Two light pipes run beside the drive in a server tray and need a carrier. Datum: tray's front middle; x right, y rearward, z up.

- Pipes: 1.3 x 1.4, axes x 36.55, z -1.95 and -4.2, back to y 123.4. In front they jog inward at 45 degrees to x 32.6 between y 22 and 18.
- Rail: inner face x 35.2, 0.8 thick, above z 1; ledge underside z -0.4. Holes 2.7, countersunk to 3.6 outside, at y 24, 70, 116, z 4.2. In front, an ear with the same inner face has a slot, y 11.3 to 13.5, z ±3.
- Drive: only 0.2 mm may lie between it and the rail. M3 screws pass at y 32 and 108.6, z 4.4.
- Pipe holder: y 115.2 to 118, x 35.25 to 38, bottom z -5.7, dropped in from above.
- Bay: x 38.5, z -8.3.

Carrier and pipes weigh 4 g. No welding or glue. Build 500,000 a year.

Only 0.2 mm is free beside the drive, so the whole piece is 0.2 mm stainless 304, folded in a progressive die. It forms a trough under the ledge, 2.1 mm wide inside. The inner wall runs up behind the drive screws, with 4 mm holes for them.

Separate rivets would stand proud of so thin a wall. Instead, two tabs are lanced from it at each rail hole, 1.4 mm wide, and flared into the countersinks after fitting. The six hold an estimated 30 N, far above the 4 g they carry; this needs testing.

At the front the outer wall steps inward at 60 degrees, covers the pipes' jog and goes on as a strap behind the ear. An embossed key, 2.0 by 5.8 mm at its base, sits in the slot and locates that end. A notch in the outer wall takes the pipe holder, and small embossed spots steady the pipes.

The model, in FreeCAD:

```python
"""Side channel."""

import FreeCAD as App
import Part
from FreeCAD import Vector
from math import cos, radians, sin

BAY = 35.2                                  # half the gap between the rails; the side channel's wall leaves 70.2
SCREWS_Y, SCREW_Z = (32, 108.6), 4.4
SCREW_HOLE = 4
T = 0.8                                     # the rail's sheet; this piece's own is CHANNEL_T
EAR_SLOT_Y, EAR_SLOT_Z = (11.3, 13.5), 3                            # takes the key on the channel's tongue
STAKES_Y = (24, 70, 116)
STAKE_Z = 4.2
PIPE_W = 1.3
PIPE_H = 1.4
PIPE_X = 36.55
LENS_Z = 4.2
PIPES_Z = (-LENS_Z, -1.95)
CHANNEL_T, CHANNEL_Y, CHANNEL_Z = 0.2, (20.6, 123), -6.6
CHANNEL_X = (BAY - CHANNEL_T, PIPE_X + PIPE_W / 2 + 0.1 + CHANNEL_T)
INNER_Y, INNER_Z = 22.2, 7.2                                        # the inner wall lies on the rail, under the drive screws
STAKE_EDGE = 4.2                                                    # above the pipes it runs on so far past the end stakes
LANCE_W, LANCE_L, LANCE_ROOT = 1.4, 1.2, 0.6                        # each stake is two lanced tabs, their roots so far from its middle
LANCE_GAP = 1.5 * CHANNEL_T                                         # the slot round each tab, which also relieves its bend
LANCE_LEAN, LANCE_RUN, LANCE_FLARE = 60, 0.35, 42                   # once set: the angle to the wall in the hole, the run there, the angle in the countersink
TONGUE_Z, TONGUE_ANGLE = (-4.9, -1.2), 60
KEY, KEY_L, KEY_W, KEY_H = (sum(EAR_SLOT_Y) / 2, 0), 4.8, 1, 0.5
SPOT_D, SPOT_H = 0.8, 0.1
SPOTS = ((27.5, PIPES_Z[0]), (27.5, PIPES_Z[1]), (98, -5))
RETAINER_Y = (115.2, 118)
RETAINER_WALL = 0.8

FOOT_Z, CRADLE_Z = CHANNEL_Z + 2 * CHANNEL_T, PIPES_Z[0] - PIPE_H / 2 - RETAINER_WALL - 0.1
FORK = [(CHANNEL_Y[1], FOOT_Z), (CHANNEL_Y[1], CRADLE_Z + 0.6, 0.2), (RETAINER_Y[1] + 0.1, CRADLE_Z + 0.6, 0.1)]
LAP_Y = (STAKES_Y[0] - STAKE_EDGE, STAKES_Y[-1] + STAKE_EDGE)
INNER_WALL = [(INNER_Y, FOOT_Z), *FORK, (RETAINER_Y[1] + 0.1, 0, 0.5), (LAP_Y[1], 0, 1), (LAP_Y[1], INNER_Z, 1),
              (LAP_Y[0], INNER_Z, 1), (LAP_Y[0], INNER_Y - LAP_Y[0], 1), (INNER_Y, 0, 1)]
HALF_LANCE_SLOT = [(LANCE_ROOT + LANCE_L, LANCE_W / 2, 0), (LANCE_ROOT - LANCE_GAP / 2, LANCE_W / 2, 0.1),
                   (LANCE_ROOT - LANCE_GAP / 2, LANCE_W / 2 + LANCE_GAP, 0.1), (LANCE_ROOT + LANCE_L + LANCE_GAP, LANCE_W / 2 + LANCE_GAP, LANCE_GAP)]
LANCE_SLOT = [*HALF_LANCE_SLOT, *[(y, -z, r) for y, z, r in HALF_LANCE_SLOT[::-1]]]
OUTER_WALL = [(CHANNEL_Y[0], FOOT_Z), *FORK, (RETAINER_Y[1] + 0.1, CRADLE_Z, 0.1), (RETAINER_Y[0] - 0.1, CRADLE_Z, 0.1),
              (RETAINER_Y[0] - 0.1, -T / 2, 0.3), (CHANNEL_Y[0], -T / 2, 0.3)]
TONGUE_L = (CHANNEL_X[1] - BAY - 3 * CHANNEL_T * (1 - cos(radians(TONGUE_ANGLE)))) / sin(radians(TONGUE_ANGLE))
STRAP_Y = CHANNEL_Y[0] - 3 * CHANNEL_T * sin(radians(TONGUE_ANGLE)) - TONGUE_L * cos(radians(TONGUE_ANGLE))
STRAP = [(STRAP_Y, TONGUE_Z[0]), (STRAP_Y, TONGUE_Z[1]), (STRAP_Y - 2, TONGUE_Z[1], 0.4), (STRAP_Y - 4.5, EAR_SLOT_Z + 1, 1),
         (EAR_SLOT_Y[0] - 1, EAR_SLOT_Z + 1, 1), (EAR_SLOT_Y[0] - 1, TONGUE_Z[0], 1)]


def slab(corners, thickness, start=0):
    """An outline in y and z with rounded corners, extruded from start along x."""
    points = [Vector(start, c[0], c[1]) for c in corners]
    part = Part.Face(Part.makePolygon(points + points[:1])).extrude(Vector(thickness, 0, 0))
    for y, z, r in (c for c in corners if len(c) > 2 and c[2]):
        corner = Vector(start + thickness / 2, y, z)
        edge = min(part.Edges, key=lambda e: e.CenterOfMass.distanceToPoint(corner))
        part = part.makeFillet(r, [edge])
    return part


def bend(centre, start, axis, length, t, r, angle=90):
    """A bend in sheet that turns from the direction start about the axis."""
    near, far = centre + start * r, centre + start * (r + t)
    section = Part.makePolygon([near, far, far + axis * length, near + axis * length, near])
    return Part.Face(section).revolve(centre, axis, angle)


def emboss(at, up, d, h, t, length=None):
    """An emboss that rises from the plane: the metal it adds, and the hollow behind."""
    if length:
        # a straight rib along z, with half a cone at each end
        along, across = Vector(0, 0, (length - d) / 2), Vector(0, 1, 0)
        foot, top = across * (d / 2 + h), across * (d / 2)
        low, high = at - along, at - along + up * h
        rib = Part.Face(Part.makePolygon([low - foot, low + foot, high + top, high - top, low - foot])).extrude(along * 2)
        low, high = at + along, at + along + up * h
        end = Part.Face(Part.makePolygon([low, low + foot, high + top, high, low])).revolve(low, Vector(1, 0, 0), 180)
        metal = rib.multiFuse([end, end.rotated(at, Vector(1, 0, 0), 180)]).removeSplitter()
    else:
        metal = Part.makeCone(d / 2 + h, d / 2, h, at, up)
    return metal, metal.translated(up * -t)


def lance(staked):
    """One tab of a stake, about the stake's middle: upright from the die, or flared into the rail's countersink."""
    t, r = CHANNEL_T, 1.5 * CHANNEL_T

    def along(lean):
        return Vector(sin(radians(lean)), cos(radians(lean)), 0)

    def across(lean):
        return Vector(cos(radians(lean)), -sin(radians(lean)), 0)

    # each bend: the angles to the wall before and after it, and the straight run that follows
    if staked:
        rest = LANCE_L - LANCE_RUN - r * radians(LANCE_LEAN + abs(LANCE_FLARE - LANCE_LEAN))
        bends = [(0, LANCE_LEAN, LANCE_RUN), (LANCE_LEAN, LANCE_FLARE, rest)]
    else:
        bends = [(0, 90, LANCE_L - r * radians(90))]

    point = Vector(t / 2, LANCE_ROOT, -LANCE_W / 2)
    middle = [(point, 0)]
    for before, after, run in bends:
        side = r if after > before else -r
        centre = point + across(before) * side
        for lean in ((before + after) / 2, after):
            point = centre - across(lean) * side
            middle.append((point, lean))
        point = point + along(after) * run
        middle.append((point, after))

    near = [p + across(lean) * (t / 2) for p, lean in middle]
    far = [p - across(lean) * (t / 2) for p, lean in middle]
    edges = []
    for i in range(1, len(near), 3):
        edges.append(Part.Arc(near[i - 1], near[i], near[i + 1]).toShape())
        edges.append(Part.makeLine(near[i + 1], near[i + 2]))
    edges.append(Part.makeLine(near[-1], far[-1]))
    for i in range(len(far) - 3, 0, -3):
        edges.append(Part.makeLine(far[i + 2], far[i + 1]))
        edges.append(Part.Arc(far[i + 1], far[i], far[i - 1]).toShape())
    edges.append(Part.makeLine(far[0], near[0]))
    return Part.Face(Part.Wire(edges)).extrude(Vector(0, 0, LANCE_W))


staked = True

t, (x0, x1), high = CHANNEL_T, CHANNEL_X, TONGUE_Z[1] - TONGUE_Z[0]
X, Y, Z = Vector(1, 0, 0), Vector(0, 1, 0), Vector(0, 0, 1)

# trough, with holes for the drive screws in its tall inner wall
floor = Part.makeBox(x1 - x0 - 4 * t, CHANNEL_Y[1] - CHANNEL_Y[0], t, Vector(x0 + 2 * t, CHANNEL_Y[0], CHANNEL_Z))
channel = floor.multiFuse([
    bend(Vector(x1 - 2 * t, CHANNEL_Y[0], FOOT_Z), X, Y, CHANNEL_Y[1] - CHANNEL_Y[0], t, t),
    bend(Vector(x0 + 2 * t, INNER_Y, FOOT_Z), -Z, Y, CHANNEL_Y[1] - INNER_Y, t, t),
    slab(OUTER_WALL, -t, x1),
    slab(INNER_WALL, t, x0),
])
for y in SCREWS_Y:
    channel = channel.cut(Part.makeCylinder(SCREW_HOLE / 2, t, Vector(x0, y, SCREW_Z), X))

# tongue that covers the pipes' jog and runs in behind the ear
root = Vector(x1 - 2 * t, CHANNEL_Y[0], TONGUE_Z[1])
tongue = Part.makeBox(t, TONGUE_L, high, Vector(t, -TONGUE_L, -high))
tongue = tongue.rotated(Vector(0, 0, 0), Z, -TONGUE_ANGLE).translated(root)
channel = channel.multiFuse([
    bend(root, X, -Z, high, t, t, TONGUE_ANGLE),
    tongue,
    bend(Vector(BAY + t, STRAP_Y, TONGUE_Z[1]), -X, -Z, high, t, t, TONGUE_ANGLE),
    slab(STRAP, t, x0),
])

# key in the ear's slot, and spots that steady the pipes
forms = [emboss(Vector(BAY, *KEY), X, KEY_W, KEY_H, t, KEY_L)]
forms += [emboss(Vector(x1 - t, *at), -X, SPOT_D, SPOT_H, t) for at in SPOTS]
for metal, hollow in forms:
    channel = channel.fuse(metal).cut(hollow)

# three pairs of tabs that enter the rail's holes, and are flared in their countersinks after fitting
slot = slab(LANCE_SLOT, t)
window = Part.makeBox(t, LANCE_L, LANCE_W, Vector(0, LANCE_ROOT, -LANCE_W / 2))
tab = lance(staked)
for y in STAKES_Y:
    for turn in (0, 180):
        cut_slot, cut_window, set_tab = [
            part.rotated(Vector(0, 0, 0), X, turn).translated(Vector(x0, y, STAKE_Z)) for part in (slot, window, tab)
        ]
        channel = channel.cut(cut_slot).cut(cut_window).fuse(set_tab)

result = channel.removeSplitter()
Part.show(result)
```
